- Sliding lock of a trailer coupler: it surrounds the tail of a swinging jaw and holds it shut. Datum: the shoulder where it stops forward.
- Tail and fixed half together form a 49 mm round. The tail's outer surface ends 20 to 22 mm behind the shoulder.
- Further back it runs over a 57 mm neck that starts 58 mm behind the shoulder. It must never leave the neck.
- Stroke: 23.5 mm rearward, enough to free the tail.
- A spring, 57 mm outside, 81 mm free and 1.27 N/mm, stands on the neck's end and must press with at least 40 N when shut.
- A 6 mm safety pin crosses the neck 70.5 mm behind the shoulder: clear when shut, covered when drawn back 20 mm.
- Holds up to 7.3 kN outward from the tail in service, 22 kN at the breaking load.
- Two small steel pieces are welded on top.
- Paint, grit, salt. 20,000 a year.

Only the front of this sleeve is heavily loaded, so only the front is thick. A land 12 mm long and 8.35 mm thick takes the tail's push as a ring; the rest is a 4 mm wall. Ring bending stress falls with thickness squared, so a 4 mm land would see 4.4 times as much.

The land's bore is 49.8 mm, 0.8 mm over the round. The rear bore is 58.5 mm, 1.5 mm over the neck, which leaves room for paint and grit. The step between the bores seats the spring. Shut, the spring is 58 - 12 = 46 mm long and presses with 35 × 1.27 = 44 N.

At 63.5 mm long, the sleeve still laps the neck by 5.5 mm when shut and clears the safety pin by 4 mm. Drawn back, it covers the pin's hole.

I turn it from thick-walled S355 tube, which welds well. The front has a 1 mm lead-in for the tail and a 5 mm outer radius.

The part in CadQuery (millimetres):

```python
"""Collar. z runs forward from its rear end; the front, at z = 63.5, stops on the shoulder."""

import cadquery as cq

COLLAR_R = 33.25
COLLAR_L = 63.5
COLLAR_T = 4
COLLAR_EDGE = 5
LAND_R, LAND_L, LEAD_IN = 24.9, 12, 1  # the thick ring at its front holds the jaw's tail

bore = cq.Workplane("XY").circle(COLLAR_R - COLLAR_T).extrude(COLLAR_L - LAND_L)

collar = (
    cq.Workplane("XY")
    .circle(COLLAR_R)
    .extrude(COLLAR_L)
    .faces(">Z")
    .edges()
    .fillet(COLLAR_EDGE)
    .cut(bore)
    .faces(">Z")
    .workplane(origin=(0, 0, COLLAR_L))
    .hole(2 * LAND_R)
    .faces(">Z")
    .edges(cq.selectors.RadiusNthSelector(0))
    .chamfer(LEAD_IN)
)

result = collar
```
